- Limits a rocking turret to 5 degrees and guides the coil spring that centres it.
- Datum: the top of a 6 mm steel deck, with an M6 thread 78 mm to the side of the rocking axis.
- The rocking axis lies 48 mm above the deck. The turret's aluminium underside is, when level, 74 mm above the deck. Over the thread, a flat pocket 31 mm wide and 2 mm deep takes the upper end of the spring, which is 30 mm outside; the pocket's floor is 76 mm above the deck.
- Spring: stands on the deck round the thread, inside diameter 20 mm. It must not rub on the part when the turret tilts.
- Worst load: 4,900 N at the end of the load plate, 170 mm from the axis. The spring pair returns 72 N m at full tilt.
- One bolt from above holds it, and the turret must never strike the bolt.
- 200 a year.

The length sets the angle. At 5 degrees the pocket's floor, 84.7 mm from the axis, has come down to 68.7 mm above the deck. That is the outer rim of a 14 mm sleeve, so the sleeve is 68.7 long. Inside the 20 mm spring it leaves 3 mm all round.

A 16 mm sleeve would leave only 2 mm, which is too little. The pocket's floor lies 28 mm above the axis, so at full tilt the spring's upper end on the sinking side has moved 28 × sin 5° − 78 × (1 − cos 5°) = 2.1 mm sideways, and the pocket lets it shift 0.5 mm more. It would then rub on the sleeve's upper end. The 14 mm sleeve leaves 3 mm for the 2.6 mm. On the rising side the spring's upper end moves 2.7 mm, but stands 83 mm above the deck; beside the sleeve's upper end the coils move about (2.7 + 0.5) × 68.7 / 83 = 2.6 mm.

A foot, 19 wide and 3 high, keeps the spring's lower end within 0.5 mm of the middle. Without it, that end could creep 3 mm and lean on the sleeve.

The stop takes (833 − 72) / 0.0847 = 9.0 kN. At the thinnest ring, the chamfered stop face, 13.4 outside and 10.5 inside, that averages 165 MPa. Contact begins on the outer edge, 6.7 mm from the sleeve's middle, so the load also bends the counterbored end. With its section of 67 mm² and section modulus of 184 mm³, that makes 9,000 / 67 + 9,000 × 6.7 / 184 = 460 MPa. S235 would yield, so the sleeve is of 42CrMo4, quenched and tempered, which yields at 750 MPa. The edge itself and the turret's aluminium above it may still yield and bed in, so this case is to be tested.

The upper end is counterbored 10.5 wide and 14 deep, which passes the 10 mm head and leaves a wall of 1.75 mm. An M6 × 60 cap screw then reaches 5.3 mm into the deck's thread, and its head lies 8 mm below the stop face.

The sleeve is turned from 20 mm bar, bought quenched and tempered, and drilled and counterbored on the same lathe.

CAD program (FreeCAD, mm):

```python
"""Stop sleeve. Guides the spring, and is the rocker's stop: its bolt's head lies sunk."""

import math
import FreeCAD as App
import Part
from FreeCAD import Vector

CLEAR = {3: 3.4, 4: 4.5, 5: 5.5, 6: 6.6, 8: 9, 10: 11}  # ISO 273 medium
STOP_D, SLEEVE_L, SLEEVE_SINK = 14, 68.7, 14  # 3 mm clear of the spring, whose upper end moves sideways as the turret tilts
FOOT_D, FOOT_T = 19, 3  # centres the spring's lower end


def chamfered(profile):
    """The corners of a turned section, each (r, z) or (r, z, chamfer)."""
    points = []
    for k, (r, z, *c) in enumerate(profile):
        ends = (profile[k - 1], profile[(k + 1) % len(profile)]) if c else ()
        points += [(r + (e[0] - r) * c[0] / math.dist(e[:2], (r, z)), z + (e[1] - z) * c[0] / math.dist(e[:2], (r, z))) for e in ends] or [(r, z)]
    return points


def half_section(profile):
    points = [Vector(r, 0, z) for r, z in chamfered(profile)]
    return Part.Face(Part.makePolygon(points + points[:1]))


# 42CrMo4, quenched and tempered: the stop's load comes on the outer edge
STOP_SLEEVE = [(CLEAR[6] / 2, 0), (FOOT_D / 2, 0, 0.5), (FOOT_D / 2, FOOT_T, 0.5), (STOP_D / 2, FOOT_T), (STOP_D / 2, SLEEVE_L, 0.3),
               (CLEAR[6] / 2, SLEEVE_L)]
SLEEVE_BORE = Part.makeCylinder(10.5 / 2, SLEEVE_SINK, Vector(0, 0, SLEEVE_L - SLEEVE_SINK))

sleeve = half_section(STOP_SLEEVE).revolve(Vector(0, 0, 0), Vector(0, 0, 1), 360)
sleeve = sleeve.cut(SLEEVE_BORE)

result = sleeve
Part.show(result)
```
